This is the front cover of a driverless crate cart, over its control units. Heights are above the deck, depths from the cart's front.

- Deck plan: 360 mm wide at the front, with corners cut back 95 mm sideways over a depth of 220 mm; 550 mm wide behind.
- The cover ends against a rack 540 mm wide at depth 320 mm. The rack's top is at 955 mm.
- Control units stand up to 126 mm forward of the rack.
- Two standard 22 mm push buttons, 60 mm apart, sit near height 420 mm and are pressed from above.
- A badge 120 mm square is centred at height 255 mm.
- Six metal brackets are bonded inside the sides. The top pair, at height 830 mm, also takes M4 screws from outside, 16 mm ahead of the rear edge.
- It must come off forward as one piece.
- 20 a year; tooling must stay well below 10,000 euros.

A shell this size at 20 a year rules out an injection mould. Hot ABS sheet drawn over one raised tool fits the tooling limit; the shell is then trimmed, drilled and painted.

The shell leaves the tool along the cart's length, and that governs the shape. The sides have 3° of draft. The button ledge would lie almost parallel to the draw, so it slopes 10°, which also tips the buttons toward the user. Above the ledge the front leans back, which makes the upper corner shallower to draw.

In plan the skin follows the deck, about 1,000 mm of surface from a 540 mm opening. The sheet therefore thins to roughly half. The wall is meant to be 4 mm, so the sheet must start near 7.5 mm, and the corners need measuring on the first piece.

The badge sits in a recess 4 mm deep. Two 22.3 mm holes take the buttons, and two 5 mm holes the side screws.

The model, in CadQuery:

```python
"""Nose. One formed sheet, with the channel, the button ledge and the emblem's recess in it.

Heights in the constants are above the floor, with the deck at 345; the finished solid's z = 0 lies 1 mm above the deck.
The cart's front is at y = 0, and +x is its left side.
"""

import math
import cadquery as cq

WIDTH = 550
DECK_Z = 345
ROOF_Z = 1300
SEAM = 0.5
RACK_Y0 = 320
LIGHT_T = 2
LIGHT_R = 2
NOSE_Z, NOSE_WALL, NOSE_HALF, NOSE_DRAFT = DECK_Z + 1, 4, 270, 3
LEDGE_SLOPE, LEDGE_Y, LEDGE_Z, BUTTON_X, BUTTON_HOLE = 10, 54, 767, 30, 22.3  # IEC 60947-5-1 button holes
NOSE_SCREW_ZS = (510, 940, 1175)
BOND_LINE = 0.1
SIDE_SCREW, SIDE_SCREW_AT = 4, 11  # the screw high on the nose's side, and its place along the bracket's leg


def ledge(y):
    """Height and depth of a point of the button ledge."""
    return LEDGE_Z + (y - LEDGE_Y) * math.tan(math.radians(LEDGE_SLOPE)), y


NOSE_ROWS = [
    (300, 0, 180, 220, 274, 10, 300, 0, 0), (335, 0, 180, 220, 274, 10, 335, 0, 0), (350, 0, 180, 220, 274, 10, 350, 0, 0),
    (360, 0, 180, 220, 274, 10, 360, 0, 0), (370, 7, 176, 221, 270, 12, 370, 7, 0), (384, 7, 176, 221, 270, 12, 384, 7, 0),
    (420, 8, 176, 222, 270, 14, 420, 8, 0), (480, 10, 175, 224, 270, 17, 480, 10, 0), (505, 11, 175, 224, 270, 18, 505, 11, 0),
    (518, 11, 175, 224, 270, 18, 518, 11, 0), (527, 11, 175, 225, 270, 18, 527, 11, 4), (540, 12, 175, 225, 270, 19, 540, 12, 4),
    (600, 14, 174, 227, 270, 22, 600, 14, 4), (660, 16, 174, 229, 270, 25, 660, 16, 4), (673, 16, 174, 229, 270, 25, 673, 16, 4),
    (682, 17, 174, 229, 270, 26, 682, 17, 0), (696, 17, 174, 230, 270, 26, 696, 17, 0), (725, 19, 173, 231, 270, 27, 732, 19, 0),
    (748, 21, 173, 232, 270, 28, *ledge(20), 0), (766, 23, 173, 233, 270, 29, *ledge(40), 0), (782, 25, 173, 234, 270, 30, *ledge(68), 0),
    (800, 28, 173, 236, 270, 31, *ledge(90), 0), (825, 32, 173, 238, 270, 32, 800, 91, 0), (860, 39, 173, 241, 270, 34, 850, 93, 0),
    (910, 48, 173, 245, 270, 36, 910, 97, 0), (1000, 68, 174, 252, 270, 41, 1000, 106, 0), (1100, 94, 176, 262, 270, 46, 1100, 120, 0),
    (1190, 121, 180, 272, 270, 50, 1190, 139, 0), (1245, 143, 186, 282, 270, 54, 1245, 157, 0), (1276, 170, 196, 292, 270, 56, 1275, 180, 0),
    (1290, 212, 212, 304, 269, 50, 1289, 215, 0), (1296, 265, 228, 320, 262, 36, 1296, 265, 0), (1299, 310, 230, 350, 250, 24, 1299, 310, 0),
    (1302, 360, 222, 400, 238, 20, 1302, 360, 0), (1305, 390, 216, 430, 232, 20, 1305, 390, 0), (1330, 390, 216, 430, 232, 20, 1330, 390, 0),
    (1360, 390, 216, 430, 232, 20, 1360, 390, 0),
]
NOSE_COLUMNS = [(25, 1, 1), (56, 1, 1), (68, 1, 1), (77, 0.96, 0), (92, 0.72, 0), (116, 0.14, 0), (136, 0, 0)]
BULKHEAD_T = 1.5
BULKHEAD_Y = RACK_Y0 - BULKHEAD_T
LIGHT_BEND = LIGHT_T + LIGHT_R


def drill(body, at, along, d, depth):
    """Drills a bore into the body."""
    return body.cut(cq.Workplane(cq.Plane(origin=at, normal=along)).circle(d / 2).extrude(depth))


def nose_side(y, half=NOSE_HALF):
    """The x of the nose's drafted side at y."""
    return half - (RACK_Y0 - y) * math.tan(math.radians(NOSE_DRAFT))


def smoothed(rows, times):
    """Cuts the corners off a chain of rows, so that a spline through them is fair and flats stay flat."""
    for _ in range(times):
        cut = [tuple(u + (v - u) * f for u, v in zip(a, b)) for a, b in zip(rows, rows[1:]) for f in (0.25, 0.75)]
        rows = [rows[0], *cut[1:-1], rows[-1]]
    return rows


def nose_row(z, y, front, knee, half, corner, channel_z, channel_y, recess):
    """Points across the nose, from its right rear edge round the front to its left one."""
    side = nose_side(knee, half)
    way = cq.Vector(side - front, knee - y, 0)
    run = way.normalized() * min(1.5 * corner, 0.3 * way.Length)
    plan = [(max(front - 1.5 * corner, 148), y), (front, y), (front + run.x, y + run.y), (side - run.x, knee - run.y)]
    plan += [(nose_side(knee + more, half), knee + more) for more in (0, 25, 130)]
    points = [(x, y + share * (channel_y - y) + deep * recess, z + share * (channel_z - z)) for x, share, deep in NOSE_COLUMNS]
    points += [(u, v, z) for u, v in plan]
    return [cq.Vector(u, v, w - NOSE_Z) for u, v, w in smoothed([(-u, v, w) for u, v, w in points[::-1]] + points, 1)]


def nose_nets():
    """The outer skin as a net of points, and the inner one a wall's thickness behind it."""
    outer = [nose_row(*row) for row in smoothed(NOSE_ROWS, 2)]

    def tangent(line, k):
        return sum(((b - a).normalized() for a, b in zip(line[max(k - 1, 0):k + 1], line[max(k - 1, 0) + 1:k + 2])), cq.Vector())

    columns = list(zip(*outer))
    inner = [[p + tangent(columns[j], i).cross(tangent(row, j)).normalized() * NOSE_WALL for j, p in enumerate(row)] for i, row in enumerate(outer)]
    return outer, inner


def pole_curve(poles):
    """The clamped, uniform cubic B-spline with these poles, drawn through its points at the knots."""
    last = len(poles) - 3
    knots = [0] * 3 + list(range(last + 1)) + [last] * 3

    def point(t):
        k = min(t, last - 1) + 3
        d = poles[k - 3:k + 1]
        for r in (1, 2, 3):
            d = [a + (b - a) * ((t - knots[i]) / (knots[i + 4 - r] - knots[i]))
                 for i, a, b in zip(range(k - 3 + r, k + 1), d, d[1:])]
        return d[0]

    return cq.Edge.makeSpline(
        [point(t) for t in range(last + 1)],
        tangents=[(poles[1] - poles[0]) * 3, (poles[-1] - poles[-2]) * 3],
        parameters=[float(t) for t in range(last + 1)],
        scale=False,
    )


def net_curves(points, span=9):
    """Tangent splines along one row of a net."""
    ends = [points[0], *((points[k - 1] + points[k]) * 0.5 for k in range(span, len(points), span)), points[-1]]
    runs = [[a, *(p for p in points[span * k:span * (k + 1)] if p not in (a, b)), b] for k, (a, b) in enumerate(zip(ends, ends[1:]))]
    return [pole_curve(run) for run in runs]


rims = [
    cq.Wire.assembleEdges([
        cq.Edge.makeLine(inner[0], outer[0]), *net_curves(outer),
        cq.Edge.makeLine(outer[-1], inner[-1]), *net_curves(inner[::-1]),
    ])
    for outer, inner in zip(*nose_nets())
]
room = cq.Workplane("XY", origin=(0, -RACK_Y0 - SEAM, 0)).box(2 * WIDTH, 2 * RACK_Y0, ROOF_Z, centered=(True, False, False))
nose = cq.Workplane(obj=cq.Solid.makeLoft(rims)).intersect(room)

# Button holes, square to the ledge
slope = math.radians(LEDGE_SLOPE)
LEDGE_UP = cq.Vector(0, -math.sin(slope), math.cos(slope))
for x in (-BUTTON_X, BUTTON_X):
    nose = drill(nose, cq.Vector(x, LEDGE_Y, LEDGE_Z - NOSE_Z) + LEDGE_UP, LEDGE_UP * -1, BUTTON_HOLE, NOSE_WALL + 3)

# Side screw holes, square to the drafted sides
draft = math.radians(NOSE_DRAFT)
screw_y = (BULKHEAD_Y - LIGHT_BEND * (1 + math.sin(draft)) - SIDE_SCREW_AT * math.cos(draft)
           - (BOND_LINE + NOSE_WALL) * math.sin(draft))
for side in (1, -1):
    outward = cq.Vector(side * math.cos(draft), -math.sin(draft), 0)
    at = cq.Vector(side * nose_side(screw_y), screw_y, NOSE_SCREW_ZS[-1] - NOSE_Z)
    nose = drill(nose, at + outward, outward * -1, SIDE_SCREW + 1, NOSE_WALL + 3)

result = nose
```
